At the stern of a sampling boat an 8 mm hose runs over a wheel and hangs down into the water. This part is the wheel's port support. Datum: the wheel's axis and its middle plane.

The wheel is 64 mm in diameter and 18 mm wide, on a 19 mm long bush clamped by an M6 bolt. An arch lies overhead, its underside 50 mm up; two M4 screws come down through it, 26 mm to port, 9 mm ahead and 9 mm behind. A hose guide hangs below with its top face 36 mm down, held by an M4 screw from beneath, 26 mm to port and 24 mm behind.

The hose arrives over the top from ahead, sloping down towards the wheel at 21 degrees and leaning up to 8 degrees to either side, and leaves downwards 24 mm behind the axis. It must not slip off beside the wheel. A snag puts 410 N on the axle, shared with the starboard support, and 52 N sideways. Spray and sun. Thirty a year.

A channel joins all three neighbours in one bent strip: its web stands beside the wheel, the upper flange meets the arch and the lower one carries the hose guide. It is 4 mm stainless 316, laser-cut and folded, since it stays wet and its threads are in the sheet itself. Four millimetres give M4 almost six turns.

The web's inner face is 9.5 mm from the middle, flush with the bush's end. That leaves 0.5 mm beside the wheel, where an 8 mm hose can't get in. The web reaches 32 mm aft, level with the rim, but only 17 mm forward. There the leaning hose still clears it by about 1.5 mm; at 32 mm it would rub.

If this side took all 52 N sideways, 50 mm below the arch, and half the axle's load hung straight down, 14.5 mm beside the screws, the bending would be 2.6 + 3.0 = 5.6 N m. The two screw holes leave a 41 × 4 section there, so that is 51 MPa.

CAD program (build123d, mm):

```python
"""Cheek. The port one: a channel that shuts the hose in beside the sheave's rim and carries the fairlead."""

import math
from build123d import *

DECK_Z = 408
PORT = (1, 0, 0)
STARBOARD = (-1, 0, 0)
AFT = (0, 1, 0)
SIDES = (1, -1)
CLEAR = {3: 3.4, 4: 4.5, 5: 5.5, 6: 6.6, 8: 9, 12: 12.5, 16: 16.5, 20: 20.5}


def facing(at, way, across=None):
    """The place at which a piece's +Z looks along way."""
    across = across or {PORT: AFT, STARBOARD: AFT, AFT: STARBOARD}.get(way, PORT)
    return Plane(at, x_dir=across, z_dir=way).location


def outline(points, plane=Plane.XY):
    """A face through corners (u, v); a third number rounds the corner, or chamfers it if negative."""
    edges, ends = [], []
    for a, b, c in zip(points[-1:] + points[:-1], points, points[1:] + points[:1]):
        corner, size = Vector(b[:2]), b[2] if len(b) > 2 else 0
        back, on = (Vector(a[:2]) - corner).normalized(), (Vector(c[:2]) - corner).normalized()
        half = math.radians(back.get_angle(on)) / 2
        cut = size / math.tan(half) if size > 0 else -size
        ends.append((corner + back * cut, corner + on * cut))
        if size > 0:
            edges.append(Edge.make_three_point_arc(ends[-1][0], corner + (back + on).normalized() * (size / math.sin(half) - size), ends[-1][1]))
        elif size:
            edges.append(Edge.make_line(*ends[-1]))
    edges += [Edge.make_line(a[1], b[0]) for a, b in zip(ends, ends[1:] + ends[:1]) if (a[1] - b[0]).length > 1e-6]
    return plane * Face(Wire.combine(edges)[0])


def folded(line, thickness, radius, plane):
    """The section of a bent sheet: line is one face of it, and the metal lies to its left."""
    points = [Vector(p) for p in line]
    lefts = [Vector(-(b - a).Y, (b - a).X).normalized() for a, b in zip(points, points[1:])]
    near, far = [], []
    for p, a, b in zip(points, lefts[:1] + lefts, lefts + lefts[-1:]):
        turn, q = a.cross(b).Z, p + (a + b) * (thickness / (1 + a.dot(b)))
        radii = (0, 0) if abs(turn) < 1e-9 else (radius + thickness, radius) if turn > 0 else (radius, radius + thickness)
        near.append((p.X, p.Y, radii[0]))
        far.append((q.X, q.Y, radii[1]))
    return outline(near + far[::-1], plane)


SHEAVE_R = 24
SHEAVE_Y = 1626
SHEAVE_Z = 428
DAVIT_T = 4
DAVIT_R = 5
DAVIT_H = 74
CHEEK_GAP, CHEEK_SCREW_X = 9.5, 26
CHEEK_SCREWS = [(s * CHEEK_SCREW_X, y) for s in SIDES for y in (SHEAVE_Y - 9, SHEAVE_Y + 9)]
FAIRLEAD_Z = 392
CHEEK_H, CHEEK_LOW, CHEEK_FRONT, STERN_RIM = DECK_Z + DAVIT_H - DAVIT_T - SHEAVE_Z, FAIRLEAD_Z - SHEAVE_Z, 17, 32

with BuildPart() as p:
    extrude(folded([(33, CHEEK_H), (CHEEK_GAP, CHEEK_H), (CHEEK_GAP, CHEEK_LOW), (33, CHEEK_LOW)], DAVIT_T, DAVIT_R, Plane.XZ.offset(CHEEK_FRONT)), CHEEK_FRONT + STERN_RIM, dir=AFT)
    with Locations(facing((CHEEK_GAP, 0, 0), PORT)):
        Hole(CLEAR[6] / 2, DAVIT_T)
    with Locations(*[(x, y - SHEAVE_Y, CHEEK_H) for x, y in CHEEK_SCREWS if x > 0], (CHEEK_SCREW_X, SHEAVE_R, CHEEK_LOW)):
        Hole(2, DAVIT_T)

result = p.part
```
